Wanted: 12,000 propellers a year for a camera drone, 2.5 inches across, turning clockwise seen from above and blowing down, each giving 2.5 N at up to 48,000 rpm. The propeller hangs under a motor and seats on a flat face with a 1.5 mm pilot 3.6 long and two M2 threads 5 mm apart, which screws may enter by 3 mm at most; the face is 8.4 mm across and stands 0.8 mm proud of the motor's bell, which turns with the propeller and is 15.6 mm across there, widening to 18 at 1.4 mm above the face and 18.8 higher up; a guard ring of 34 mm inner radius surrounds it from 0.8 mm above that face to 3.7 below. Customers will hit furniture with it and change it themselves.

A moulded nylon blade bends where a stiffer plastic would crack, and PA6 flows well into thin sections. There are three blades, 63.5 across the tips, which leaves 2.3 to the guard ring.

The pitch angle falls from 24.5° near the hub to 15° at the tip, because the tip moves faster. The blade is 2.4 thick at the root and 0.9 outboard. It keeps most of that thickness well back along the chord so that it fills, then tapers to 0.3 at the trailing edge. A thinner blade would take less power. The root flares into the hub at full pitch, in line with the centrifugal pull; I estimate 33 MPa there at full speed, still to be tested.

The trailing edge runs level 3.7 below the seat, which puts the tips at the ring's height. The hub is 10 across and 4.5 high, so M2 × 7 screws enter the motor by 2.5, inside the limit. Near the hub the blades rise about 0.7 above the seat where they pass the edge of the bell's crown, which leaves only about 0.1. The two turn together, so nothing rubs, but a blade moulded high there would keep the hub off its seat: try the first mouldings on a motor.

CAD program (FreeCAD, mm):

```python
"""Propeller CW."""

import math
import FreeCAD as App
import Part
from FreeCAD import Vector

M2_CLEAR = 2.2
MARK_DEPTH = 0.1  # depth of the ejector marks
HUB_D, HUB_H, PROP_BORE, PROP_SCREWS = 10, 4.5, 1.5, 5  # T-mount: 1.5 bore, two M2 at 5
HUB_MARK_D, HUB_MARKS = 2, 5.8  # two ejector marks
BLADE_ROOT = [(3.2, 3.2, 3.2, 22, 2.4), (4.6, 3.3, 3.2, 23, 2.4), (5.3, 3.6, 3.3, 24, 2.2), (6.1, 4.1, 3.6, 24.5, 2)]  # the blade flares into the hub at its full pitch, in line with its own pull
BLADE = BLADE_ROOT + [(7.5, 4.8, 4.2, 24.5, 1.7), (11, 6, 5.1, 24.5, 1.2), (16, 6.3, 5.6, 23.5, 1.05), (23, 5.6, 5, 20, 0.95), (28, 4.9, 4.3, 17, 0.9), (30.3, 4.2, 4, 16, 0.9),
                      (31.5, 2.4, 3.8, 15, 0.9)]
BLADE_SECTION = [(0.03, 0.47, 0), (0.1, 0.78, 0), (0.3, 1, 0), (0.55, 0.85, 0.9), (0.8, 0.52, 0.88), (0.92, 0.37, 0.8), (1, 0.26, 0.3)]
BLADE_CAMBER, TRAIL_Z, HUB_SPLIT = 0.04, 3.7, 2.4  # the trailing edge runs level, within the hub's height
PROP_HOLES = [(0, way * PROP_SCREWS / 2) for way in (1, -1)]


def spline(points, **options):
    curve = Part.BSplineCurve()
    curve.interpolate(Points=points, **options)
    return curve


def blade_section(radius, lead, trail, angle, thick):
    """Leading edge, middle of the camber line, and trailing edge."""
    slope = math.tan(math.radians(angle))
    front, back = Vector(radius, lead, TRAIL_Z - (lead + trail) * slope), Vector(radius, -trail, TRAIL_Z)
    return front, (front + back) / 2 - Vector(0, 0, BLADE_CAMBER * (lead + trail)), back


def propeller_blade():
    sections, spacing = [], [math.sqrt(t) for t, *_ in BLADE_SECTION]
    for row in BLADE:
        front, middle, back = blade_section(*row)
        camber, crown = spline([front, middle, back]), row[4] / 2 / math.cos(math.radians(row[3]))
        length = camber.length()
        upper, lower = [], []
        for t, share, least in BLADE_SECTION:
            point = camber.value(camber.parameterAtDistance(t * length, camber.FirstParameter))
            rise = Vector(0, 0, crown * max(share, least / row[4]))
            upper.append(point + rise)
            lower.append(point - rise)
        skins = [spline(skin, Parameters=spacing).toShape() for skin in (upper, lower)]
        tail = Part.LineSegment(upper[-1], lower[-1]).toShape()
        nose = spline([lower[0], front, upper[0]], Parameters=[-1.0, 0.0, 1.0]).toShape()
        sections.append(Part.Wire([skins[0], tail, skins[1], nose]))
    return Part.makeLoft(sections, True, False, False, 8)


def propeller_hub():
    lower = Part.makeCone(HUB_D / 2 - 0.1, HUB_D / 2, HUB_SPLIT)
    upper = Part.makeCone(HUB_D / 2, HUB_D / 2 - 0.1, HUB_H - HUB_SPLIT, Vector(0, 0, HUB_SPLIT))
    hub = lower.fuse(upper).removeSplitter()
    marks = [Part.makeCylinder(HUB_MARK_D / 2, MARK_DEPTH + 1, Vector(way * HUB_MARKS / 2, 0, HUB_H - MARK_DEPTH)) for way in (1, -1)]
    return hub.cut(marks)


def make_propeller_cw():
    """Its seat lies on z = 0 and it blows toward +z; hung under a motor, it turns clockwise seen from above."""
    blade = propeller_blade()
    blades = [blade.rotated(Vector(0, 0, 0), Vector(0, 0, 1), angle) for angle in (0, 120, 240)]
    propeller = propeller_hub().multiFuse(blades).removeSplitter()
    holes = [Part.makeCylinder(PROP_BORE / 2, HUB_H + 10, Vector(0, 0, -5))]
    holes += [Part.makeCylinder(M2_CLEAR / 2, HUB_H + 10, Vector(x, y, -5)) for x, y in PROP_HOLES]
    return propeller.cut(holes).removeSplitter()


result = make_propeller_cw()
Part.show(result)
```
